This part drives the hollow input shaft of a robot's forearm roll from a 300 mm HTD 3M belt, 6 mm wide. Measured from the face of the shaft's bearing, the belt's middle runs at 19 mm and the shaft ends at 23 mm; the shaft is 30 mm in diameter with a low 5 mm key that enters the hub by 1.1 mm, and the bearing's inner ring is 34 mm across and must be the only ring touched. The housing round the bearing, bored to 42 mm, stands 2 mm out past the bearing's face. The motor's 44-tooth pulley is 70 mm away and already guides both edges of the belt. Peak torque is 2.7 N m at about 2,100 rpm, cables fill the shaft so its end can't take a screw, and 1,500 are used yearly.

A 300 mm belt on 70 mm centres with a 44-tooth pulley leaves room for 62 teeth. The toothed part is 58.4 mm across and 8 mm wide, which gives the belt 1 mm on each side.

With no screw possible in the shaft end, an M4 set screw goes through the 44 mm hub onto the key and stops the pulley from creeping. The key carries the torque. The first 3 mm of the hub is turned down to 32 mm, so it presses on the bearing's inner ring, clears the outer one and keeps the wide part of the hub 1 mm off the housing.

There is a rim, 62 mm across, on the inner side only. The outer side stays open for slipping the belt on, since the motor pulley guides it. The load is small, so 6061 is strong enough and keeps the inertia low. The blank is turned, the teeth are milled, the keyway is broached, and anodising hardens the surface.

CAD program (build123d, mm):

```python
"""J4 pulley, for the forearm's roll. Heights count from the face of the shaft's bearing, which is level with the motor plate's seat, out toward the shaft's end."""

from math import atan2, degrees, pi
from typing import NamedTuple
from build123d import *

LEAD_IN = 0.5
PITCH = {3: 0.5, 4: 0.7, 5: 0.8, 6: 1, 8: 1.25, 10: 1.5, 16: 1.5, 25: 1.5}  # M16 and M25 are gland threads, EN 60423
KEYS = {8: (3, 1.4), 14: (5, 2.3), 19: (6, 2.8), 22: (6, 2.8), 30: (5, 1.2)}  # DIN 6885: width, depth in the hub; a low key on the hollow shaft
DOWEL_FLOAT = 1  # a dowel's play each way along its slot; this pulley has no such slot
X, Y, Z = Vector(1, 0, 0), Vector(0, 1, 0), Vector(0, 0, 1)


def facing(origin, out, x=None):
    """A face through origin that looks along out."""
    return Plane(origin, x_dir=x or (Y if abs(Vector(out).X) > 0.5 else X), z_dir=out)


def level(z, out=Z):
    return facing((0, 0, z), out)


class Holes(NamedTuple):
    """Like holes in one face. kind: drill, flat (a counterbore), ream, dowel (reamed blind), slot (for a dowel, toward the face's origin),
    seat (a bore with a lead-in), tap or tap through."""
    face: Plane
    at: list
    d: float
    depth: float
    kind: str = "drill"
    above: float = 0  # metal that stands over the face and is cleared too
    fine: float = 0  # the pitch of a fine thread

    @property
    def pitch(self):
        return self.fine or PITCH.get(self.d)

    @property
    def core(self):
        return self.d - (self.pitch if "tap" in self.kind else 0.2 * (self.kind in ("ream", "dowel")))

    @property
    def drilled(self):
        return self.depth + (1 if self.kind == "dowel" else 2.5 * self.pitch)


CENTRE = [(0, 0)]
BELT_PITCH = 3
PITCH_LINE = 0.38
J4_TEETH = 62
PULLEY_WIDTH, PULLEY_RIM, TOOTH_GAP, TOOTH_DEPTH = 8, 1.5, 2, 1.2
PULLEY_END, MOTOR_SETBACK = 23, 8  # from the motor plate's seat: out to the face of the pulleys, and back to the motor's


def pitch_radius(teeth):
    return teeth * BELT_PITCH / 2 / pi


BEARING_BORE = 30
J4_HUB_D = 44


def outline(points, plane=Plane.XY):
    """A sketch through points (x, y), or (x, y, corner radius)."""
    if sum(a[0] * b[1] - a[1] * b[0] for a, b in zip(points, [*points[1:], points[0]])) < 0:
        points = points[::-1]
    with BuildSketch() as sketch:
        with BuildLine():
            Polyline([p[:2] for p in points], close=True)
        make_face()
        for x, y, radius in (p for p in points if len(p) > 2):
            fillet(sketch.vertices().sort_by_distance((x, y, 0))[0], radius)
    return plane * sketch.face()


def turned(points, plane=Plane.XY, mode=Mode.ADD):
    """Revolves the outline (radius, height) about the plane's normal."""
    revolve(plane * outline(points, Plane.XZ), Axis(plane.origin, plane.z_dir), mode=mode)


def slot_outlines(h, inset=0):
    with BuildSketch() as sketch:
        for x, y in h.at:
            with Locations((x, y)):
                SlotCenterToCenter(2 * DOWEL_FLOAT, h.d - 2 * inset, rotation=degrees(atan2(y, x)))
    return [h.face * face for face in sketch.faces()]


def machine(*patterns):
    """Cuts holes, slots and seats, in the order given."""
    for h in patterns:
        if h.kind == "slot":
            extrude(slot_outlines(h), h.depth, dir=-h.face.z_dir, mode=Mode.SUBTRACT)
            continue
        r, top = h.d / 2, h.above
        shape = [(r, top), (r, -h.depth), (0, -h.depth)]
        if h.kind == "seat":
            shape = [(r + LEAD_IN + top, top), (r, -LEAD_IN), *shape[1:]]
        if h.kind in ("tap", "dowel"):
            shape = [*shape[:2], (h.core / 2, -h.depth), (h.core / 2, -h.drilled), (0, -h.drilled)]
        tool = Solid.revolve(outline([(0, top), *shape], Plane.XZ), 360, Axis.Z)
        add([h.face.location * Pos(x, y) * tool for x, y in h.at], mode=Mode.SUBTRACT)


def eased(points):
    """An outline whose corners marked (r, z, LEAD) are broken by the lead-in."""
    out = []
    for before, p, after in zip([points[-1], *points], points, [*points[1:], points[0]]):
        if p[-1] is LEAD:
            here = Vector(p[:2])
            out += [tuple(here + (Vector(q[:2]) - here).normalized() * LEAD_IN)[:2] for q in (before, after)]
        else:
            out.append(p)
    return out


LEAD = "lead-in"
TEETH_START = PULLEY_END - PULLEY_WIDTH


def pulley_radius(teeth):
    return round(pitch_radius(teeth) - PITCH_LINE, 2)


def pulley_section(teeth, bore, hub):
    """Heights count from the motor plate's seat; hub is the outline ahead of the rim."""
    r = pulley_radius(teeth)
    return eased([(bore / 2, hub[0][1] if hub else TEETH_START - PULLEY_RIM, LEAD), *hub, (round(r) + 2, TEETH_START - PULLEY_RIM),
                  (round(r) + 2, TEETH_START), (r, TEETH_START), (r, PULLEY_END), (bore / 2, PULLEY_END)])


J4_PULLEY = pulley_section(J4_TEETH, BEARING_BORE, [(16, 0), (16, 3), (J4_HUB_D / 2, 3), (J4_HUB_D / 2, TEETH_START - PULLEY_RIM)])


def set_screw_hole(d, bore, z):
    """A radial M4 hole over the key."""
    return Holes(facing((d / 2, 0, z), X, Z), CENTRE, 4, (d - bore) / 2, "tap through")


J4_PULLEY_HOLE = set_screw_hole(J4_HUB_D, BEARING_BORE, 8)


def keyway(shaft, start, end, mode=Mode.SUBTRACT, play=0):
    width, depth = KEYS[shaft]
    with Locations((0, 0, start)):
        Box(shaft / 2 + depth - 5 * play, width - play, end - start, align=(Align.MIN, Align.CENTER, Align.MIN), mode=mode)


def pulley(half_section, teeth, *patterns):
    with BuildPart() as part:
        turned(half_section)
        with BuildSketch(level(TEETH_START)):
            with PolarLocations(pulley_radius(teeth) - TOOTH_DEPTH + TOOTH_GAP, teeth):
                SlotCenterToCenter(TOOTH_GAP, TOOTH_GAP)
        extrude(amount=PULLEY_WIDTH, mode=Mode.SUBTRACT)
        machine(*patterns)
        keyway(2 * min(r for r, _ in half_section), -MOTOR_SETBACK, PULLEY_END)
    return part.part


result = pulley(J4_PULLEY, J4_TEETH, J4_PULLEY_HOLE)
```
